Design the rod that lifts a sprayer valve off its seat. Measure upward from its lower end, with the valve shut.

- **At 0:** a valve carrier is held on by a 2.9 x 16 tapping screw, which enters 8 mm from below. The carrier's socket can be made to suit.
- **16.6 to 18.8 mm:** a 6 x 1.8 O-ring in an 8.9 mm pocket seals on the rod. Above it is a 6.35 mm guide to 20 mm, then a sink 8.6 mm across and 2.4 mm deep.
- **30.2 mm:** a trigger's fork lifts here. It is 3.2 mm thick at its crown, with a 3.5 mm slot, and slides in from one side. Its top is rounded to a 14 mm radius along the slot, and its underside is flat. There is an 8.9 mm wide space above it, 4 mm high.

The rod rises 8.9 mm against 68 N, and the fork tilts 21° meanwhile. Liquid is at up to 6.9 bar. It should last 30,000 strokes; we make 300,000 a year.

The seal decides how this is moulded. The rod forms in one unsplit bore, so no seam passes through the O-ring. That needs 0.5° of draft, and the rod grows from 5.8 to 6.2 mm. Over the stroke the ring meets 6 to 6.15 mm, a change it can follow. Acetal slides well on rubber and in the guide.

Two jaws form the upper end: an 8 mm collar, a flat neck and a square head. The neck is 3 mm thick and 3.7 mm high, so a level fork has 0.5 mm of play in height and in width. Tilted over the collar, the fork has less height to spare, but its rounded top leaves about 0.17 mm at the tightest, in mid-stroke. With the valve shut over 0.3 mm is left, and the spring's full force can reach the seat. Across the flat the neck still carries 68 N at about 3 MPa.

The head is 8.2 mm square and 2.1 mm thick, and overlaps the fork by over 2 mm on each side.

A 2.5 mm tapered hole runs up the rod. It takes the screw and keeps the section thin against sink marks.

The model, in CadQuery:

```python
"""Stem. A seamless rod, a collar, and a flat neck under a square head, which lies across the lever's fork."""

from math import cos, radians, sin, tan
import cadquery as cq

DRAFT = 0.6
STEM_X = 33
FLANGE_Z = 11.6
PIVOT_X, PIVOT_Z = 58, 25
SEAT_Z = -1.3
CAP_H = 14.6
HEX_H = 5
COLLAR_GAP = 0.4
SHUT = -5
NOSE_Z = 43.45
NOSE_TILT = 2.5
LEDGE_Z = -2.3
LEDGE_R = 14
CROWN_X = 1
STEM_D = 8
ROD_D, ROD_DRAFT = 6.2, 0.5  # 6 to 6.15 where the O-ring runs
STEM_BORE, NECK_W, NECK_L, HEAD_H = 2.5, 3, 3.7, 2.1
HUB_H = 10
SEAL_PROUD = 0.45
SEAL_SQUEEZE = 0.35
NOSE = cq.Location((STEM_X - PIVOT_X, 0, NOSE_Z - PIVOT_Z), (0, 1, 0), NOSE_TILT)
CROWN = cq.Vector(*(NOSE * cq.Location((CROWN_X, 0, LEDGE_Z - LEDGE_R))).toTuple()[0])


def lift(swing):
    """How far the fork's crowned top raises the stem from its place at no swing, where the valve is part open."""
    return CROWN.z * cos(radians(swing)) - CROWN.x * sin(radians(swing)) - CROWN.z


POPPET_Z = SEAT_Z + SEAL_PROUD - SEAL_SQUEEZE - lift(SHUT)
STEM_Z = POPPET_Z + HUB_H
ROD_L = FLANGE_Z + CAP_H + HEX_H + COLLAR_GAP - STEM_Z
ROD_END = ROD_D - 2 * ROD_L * tan(radians(ROD_DRAFT))
STEM_L = PIVOT_Z + CROWN.z + LEDGE_R - STEM_Z  # to the underside of its head


def taper(length):
    return length * tan(radians(DRAFT))


def turned(points):
    """A solid of revolution about Z from (r, z)."""
    return cq.Workplane("XZ").polyline(points).close().revolve(360, (0, 0, 0), (0, 1, 0))


def stem_bore():
    """Cores the rod out, and takes the poppet's screw."""
    depth = ROD_L + 2
    return turned([(0, 0), (STEM_BORE / 2, 0), (STEM_BORE / 2 - taper(depth), depth), (0, depth)])


r, end = STEM_D / 2, ROD_END / 2
stem = turned([(0, 0), (end - 0.25, 0), (end, 0.6), (ROD_D / 2, ROD_L), (r, ROD_L), (r, STEM_L), (0, STEM_L)])
head = (
    cq.Workplane("XY", origin=(0, 0, STEM_L))
    .rect(STEM_D + 0.2, STEM_D + 0.2)
    .extrude(HEAD_H)
    .edges("|Z")
    .fillet(1)
    .faces(">Z")
    .chamfer(0.5)
)
neck = (
    cq.Workplane("YZ")
    .pushPoints([(side * (NECK_W / 2 + r), STEM_L - NECK_L / 2) for side in (-1, 1)])
    .rect(STEM_D, NECK_L)
    .extrude(STEM_D, both=True)
    .edges("|X")
    .fillet(0.3)
)

result = stem.union(head).cut(neck).cut(stem_bore())
```
